Below the sliding door of a delivery robot, a visible ledge closes the front of the body between the door and the base cover. It gets wiped daily and catches drips.

Sizes run from the ledge's top face, the body's middle and its front face.

- Body outline: 400 wide, flat front, corners of 72 mm radius. The side panels begin 71.5 mm behind the front.
- The door stops 1 mm above the ledge and never rests on it.
- A steel shelf's underside lies 17 mm above, with 3.4 mm holes at ±90, 48 mm behind the front. It is the only support, and its screws come from above.
- The base cover's edge lies 9.7 mm below at the front and 9.0 mm at the ends. It slides in from the front and needs at least 1 mm of clearance.
- Load: its own weight and light knocks.
- Quantity: 2,000 a year.

This is a cosmetic part with almost no load, matching the panels round it, so I mould it in gloss ABS with a 3 mm wall.

The top follows the body's outline and ends 70.5 mm behind the front, 1 mm short of the side panels. A skirt round the outer edge reaches 7.5 mm below the top face. It hides the inside and still leaves 1.5 to 2.2 mm over the base cover. The upper edge is rounded to 1.5 mm, and the outer face leans 1 degree to leave the mould.

The support is 17 mm overhead, so two bosses rise from the top to meet the shelf. They are 6.5 mm across at the tip, with a 2.3 mm hole for a thread-forming screw. That leaves 2.1 mm of plastic round the hole at the tip and 2.4 mm at the root. The root is 80% of the wall, over the usual 60%, so a slight sink mark can form opposite each boss, but there it lies on the ledge's hidden underside. The skirt's rear ends lean 4 degrees, so the mould halves shut there without scraping.

The model, in FreeCAD:

```python
"""Sill. The origin is on the floor, under the middle of the robot, which faces -y: the ledge's top face is at z = 283 and its front at y = -245."""

import math
import FreeCAD as App
import Part
from FreeCAD import Vector

WIDTH, DEPTH, CORNER = 400, 490, 72
CY = DEPTH / 2 - CORNER
WALL = 3
DRAFT, SHUT_OFF = 0.6, 4  # SHUT_OFF: where the halves of a mould meet along its pull
SIDES = (1, -1)
SILL_FOOT = 275.5
SILL_Z = 283
FASCIA_EDGE_Y = CY + 1.5
CABIN = {"upper": (625, 315), "lower": (309, 235)}  # floor, height
LINER_PAD = (20, 340, 4)
SHELF_T = 2
SHELF_Z = {"bottom": CABIN["lower"][0] - WALL - LINER_PAD[2], "middle": CABIN["upper"][0] - WALL - LINER_PAD[2], "top": 946}  # bottom: the upper face of the steel shelf that carries the sill
SILL_SCREW = (90, -197)
PILOT = 2.3


def tan(degrees):
    return math.tan(math.radians(degrees))


def side_cut(*points):
    """A body right across the robot, with these (y, z) as its side view."""
    outline = [Vector(-WIDTH * 0.6, y, z) for y, z in points]
    view = Part.Face(Part.makePolygon(outline + outline[:1]))
    return view.extrude(Vector(WIDTH * 1.2, 0, 0))


def boss(seat, way, length, d, bore, deep, lean=DRAFT):
    """A drafted screw boss that runs from its seat along way. Its hole is straight where the screw or insert sits, and cored on with draft."""
    post = Part.makeCone(d / 2, d / 2 + length * tan(lean), length, seat, way)
    post = post.cut(Part.makeCylinder(bore / 2, min(deep, 7), seat, way))
    if deep > 7:
        core = Part.makeCone(bore / 2, bore / 2 - (deep - 7) * tan(DRAFT), deep - 7, seat + way * 7, way)
        post = post.cut(core)
    return post


def sill_section(x, lean=1, radius=1.5):
    """The section through the ledge and its skirt at x, from the line of the corners' centres to the front."""
    def point(out, z):
        return Vector(x, -CY - out, z)

    under = SILL_Z - WALL
    edge = CORNER - (SILL_Z - SILL_FOOT) * tan(lean)
    setback = radius * tan(45 - lean / 2)
    a = math.radians(lean)
    middle = math.radians(45 + lean / 2)

    round_top = point(edge - setback, SILL_Z)
    round_mid = point(edge - setback + radius * math.cos(middle), SILL_Z - radius + radius * math.sin(middle))
    round_foot = point(edge + setback * math.sin(a), SILL_Z - setback * math.cos(a))
    outline = Part.makePolygon([
        round_top,
        point(0, SILL_Z),
        point(0, under),
        point(CORNER - WALL - (under - SILL_FOOT) * tan(lean), under),
        point(CORNER - WALL, SILL_FOOT),
        point(CORNER, SILL_FOOT),
        round_foot,
    ])
    rounding = Part.Arc(round_foot, round_mid, round_top).toShape()
    return Part.Face(Part.Wire(outline.Edges + [rounding]))


def sill_step():
    """The room behind the ledge and the skirt's two ends, which lean so that the mould's halves shut there at an angle."""
    under, drop = SILL_Z - WALL, SILL_Z - WALL - SILL_FOOT + 1
    return side_cut(
        (-FASCIA_EDGE_Y, SILL_Z + 1),
        (-FASCIA_EDGE_Y, under),
        (-FASCIA_EDGE_Y - drop * tan(SHUT_OFF), under - drop),
        (0, under - drop),
        (0, SILL_Z + 1),
    )


top = SHELF_Z["bottom"] - SHELF_T
corner_x = WIDTH / 2 - CORNER

front = sill_section(-corner_x).extrude(Vector(2 * corner_x, 0, 0))
corner = sill_section(corner_x).revolve(Vector(corner_x, -CY, 0), Vector(0, 0, 1), 90)
sill = front.multiFuse([corner, corner.mirror(Vector(0, 0, 0), Vector(1, 0, 0))]).removeSplitter()
sill = sill.cut(sill_step())

bosses = [
    boss(Vector(s * SILL_SCREW[0], SILL_SCREW[1], top), Vector(0, 0, -1), top - SILL_Z + 1, 6.5, PILOT, top - SILL_Z)
    for s in SIDES
]
result = sill.multiFuse(bosses).removeSplitter()
Part.show(result)
```
